A lift carriage in a parking robot runs on two vertical profile rails, and this piece carries one of them on a 10 mm steel wall. The wall reaches from 170 to 875 mm above the floor. The rail is 45 mm wide and 640 long, centred 490 mm above the floor, with six M12 screws at 105 mm pitch; 19 mm of each screw projects below its foot. That foot must stand 40 mm off the wall, parallel to the second rail 1,520 mm away, although the frame distorts as it is welded. The carriage's two guide blocks, 345 mm apart, push and pull on the rail with up to 45 kN each. 160 pieces a year are needed.

Welding will pull the wall out of flat, so the rail's seat has to be cut afterwards. The piece is a sawn S355 bar that is welded on first; then both bars of a lift are milled and tapped in one setting, which makes the seats parallel.

The finished section is 50 mm wide: 45 for the rail and 5 for a shoulder that stands 5 mm above the seat. The rail is pushed against this shoulder, so its line comes from the milling and not from screw holes.

The bar is 705 mm long, the wall's full height. It spreads the blocks' push and pull over the wall and stiffens it. The M12 holes are 30 mm deep, which leaves room beyond the screws' 19 mm.

The part in FreeCAD (millimetres):

```python
"""Upright. +x is up, and x = 0 is the rail's middle, 490 above the floor; the wall's face is z = 0."""

import FreeCAD as App
import Part
from FreeCAD import Vector

SKIN_T = 5
DECK_Z = 880


def row(middle, pitch, count):
    return [middle + pitch * (k - (count - 1) / 2) for k in range(count)]


FLOOR_Z = 170
FRAME_TOP = DECK_Z - SKIN_T
RAIL45_W = 45
RAIL45_PITCH = 105
SHOULDER = (5, 5)
PAD_W = RAIL45_W
UPRIGHT_H = 40
LIFT_RAIL_Z = 490
LIFT_RAIL_HOLES = 6


def block(x0, y0, z0, x1, y1, z1):
    return Part.makeBox(x1 - x0, y1 - y0, z1 - z0, Vector(x0, y0, z0))


def rail_seat(x0, x1, h):
    """A bar along x, with the datum shoulder at its -y side."""
    bar = block(x0, -PAD_W / 2 - SHOULDER[0], 0, x1, PAD_W / 2, h + SHOULDER[1])
    return bar.cut(block(x0, -PAD_W / 2, h, x1, PAD_W / 2, h + SHOULDER[1]))


part = rail_seat(FLOOR_Z - LIFT_RAIL_Z, FRAME_TOP - LIFT_RAIL_Z, UPRIGHT_H)
holes = [
    Part.makeCylinder(12 / 2, 30, Vector(x, 0, UPRIGHT_H - 30))
    for x in row(0, RAIL45_PITCH, LIFT_RAIL_HOLES)
]

result = part.cut(holes)
Part.show(result)
```
